The end of a wheeled stacking table has to be closed below its top, to keep dust out and look tidy. Datum: the middle of the opening, 420 wide and 732 high.

Posts and rails round it have a slot 8.2 wide and 9 deep, lined with a rubber channel for 5 mm sheet. In the posts' slots sit the round heads of the joint screws. Their edges begin 8 mm above and below the opening.

The panel slides down between the posts before the upper rail goes on. It carries nothing. It should be white and opaque, and stand daily washing with neutral detergent. Annual need: 48.

White cast acrylic, 5 mm thick, needs no paint and comes off the laser ready to fit. Painted steel would be an extra step and heavier on a table that is pushed about.

The blank is 435 x 747 mm: 7.5 mm goes into each slot, and the last 1.5 mm is left for rubber, so the sheet can grow and the frame needn't be exact.

The corners are what needs care. With square corners the rubber channel would reach 9 mm past the opening, and the screw heads begin at 8. So each corner is cut off by 7.5 mm at 45 degrees, and the channel passes the heads. There are no holes, since the slots hold the panel on all four sides.

The model, in FreeCAD:

```python
"""Table end panel, drawn lying flat: x runs along the opening's width and y up its height, both from its middle. The inner face is z = 0, 2.5 inside the slots' middle."""

import FreeCAD as App
import Part
from FreeCAD import Vector

CELL = 30
SLOT_DEEP = 9
POST = 2 * CELL
PANEL_T = 5
PANEL_PLAY = 1.5
PANEL_IN = SLOT_DEEP - PANEL_PLAY
TABLE_D = 540
TABLE_H = 852
TABLE_END = TABLE_D - 2 * POST
TABLE_CLEAR = TABLE_H - 2 * POST
Z = Vector(0, 0, 1)


def panel_blank(w, h, reach=PANEL_IN):
    """A panel for an opening of w by h: it reaches into the slots all round."""
    x = w / 2 + reach
    y = h / 2 + reach
    c = reach  # clears the joint screws' heads
    points = [
        Vector(-x + c, -y, 0),
        Vector(x - c, -y, 0),
        Vector(x, -y + c, 0),
        Vector(x, y - c, 0),
        Vector(x - c, y, 0),
        Vector(-x + c, y, 0),
        Vector(-x, y - c, 0),
        Vector(-x, -y + c, 0),
    ]
    return Part.Face(Part.makePolygon(points + points[:1]))


def table_end_blank():
    return panel_blank(TABLE_END, TABLE_CLEAR)


blank = table_end_blank()
thickness = PANEL_T

result = blank.extrude(Z * thickness)
Part.show(result)
```
